An inspection robot has a flameproof electronics box at its nose and another at its tail. Each is closed at its outer end by this plate, 80 a year. Positions are from the box's centre plane and the underside of its floor.

- The side plates' inner faces stand at ±98 mm, and the plate fits between them.
- The floor butts against its inner face; the top flange rests on it at 215 mm. All are welded aluminium.
- At the nose, a bumper angle takes four M6 screws at ±28 and ±76 mm, 25 mm up. They reach 7 mm into the plate.
- At the tail, a cover panel takes four M6 screws at ±76 mm, 25 and 204 mm up.
- The box is tested at 12 bar. At least 3 mm of metal must remain behind any screw hole.
- One plate should serve both ends.

Screw holes set the thickness here, more than pressure does. An M6 thread 8.6 mm deep, with a short run-on and the drill's point, reaches 11 mm into the plate. A 12 mm plate would leave 1 mm behind it. At 15 mm there are 4 mm left, and no hole opens the chamber.

Against 12 bar, the nearly square plate held at its edges sees about 0.32 × 1.2 × (196/15)² = 66 MPa, which welded 6061 can take.

It is a plain rectangle, 196 × 215 mm, laser-cut from 6061-T6 and welded in. The holes are drilled and tapped afterwards, so welding can't pull them out of place. The bumper and panel patterns share their two lower outer holes, so six threads serve both ends. Those left unused are blind and do no harm.

CAD program (build123d, mm):

```python
"""Box end. Its outer face is at x = 0. Heights count from the ground, so the underside of the box's floor is at z = 285."""

import math
from build123d import *

PITCH = {3: 0.5, 4: 0.7, 5: 0.8, 6: 1, 8: 1.25, 10: 1.5}  # ISO 261 coarse
HULL_RUN_ON = 1.5  # pitches that the tapping drill goes past the thread
PLATE = 12
BOX_Y = 110
BOX_LOW = 285
BOX_HIGH = 500
BOX_END_T = 15
BOX_IN = BOX_Y - PLATE
PANEL_HOLES = [(s * 76, z) for z in (310, 489) for s in (1, -1)]
BUMPER_BOLTS = [(y, 310) for y in (-76, -28, 28, 76)]
PX = (1, 0, 0)
DOWN = (Align.CENTER, Align.CENTER, Align.MAX)
CUT = Mode.SUBTRACT


def facing(point, way):
    return Plane(point, z_dir=way).location


def at_x(x, points):
    return [(x, p[0], p[1]) for p in points]


def sunk(points, way, depth):
    return [tuple(Vector(p) - Vector(way) * depth) for p in points]


def holes(points, way, d, depth, lead_in=0):
    """Holes from the points on a face that looks along way."""
    with Locations(*[facing(p, way) for p in points]):
        Cylinder(d / 2, depth, align=DOWN, mode=CUT)
        if lead_in:
            Cone(d / 2, d / 2 + lead_in, lead_in, align=DOWN, mode=CUT)


def tapped(points, way, m, depth, run_on=2):
    """Blind threads, with the tapping drill's run-on and point."""
    core, deep = m - PITCH[m], depth + run_on * PITCH[m]
    holes(points, way, m, depth)
    holes(points, way, core, deep)
    with Locations(*[facing(p, way) for p in sunk(points, way, deep)]):
        Cone(0, core / 2, core / 2 * math.tan(math.radians(20)), align=DOWN, mode=CUT)


def block(xs, ys, zs, mode=Mode.ADD):
    with Locations((min(xs), min(ys), min(zs))):
        Box(*[abs(b - a) for a, b in (xs, ys, zs)], align=Align.MIN, mode=mode)


with BuildPart() as end:
    block((-BOX_END_T, 0), (-BOX_IN, BOX_IN), (BOX_LOW, BOX_HIGH))
    tapped(at_x(0, sorted(set(PANEL_HOLES + BUMPER_BOLTS))), PX, 6, 8.6, HULL_RUN_ON)

result = end.part
```
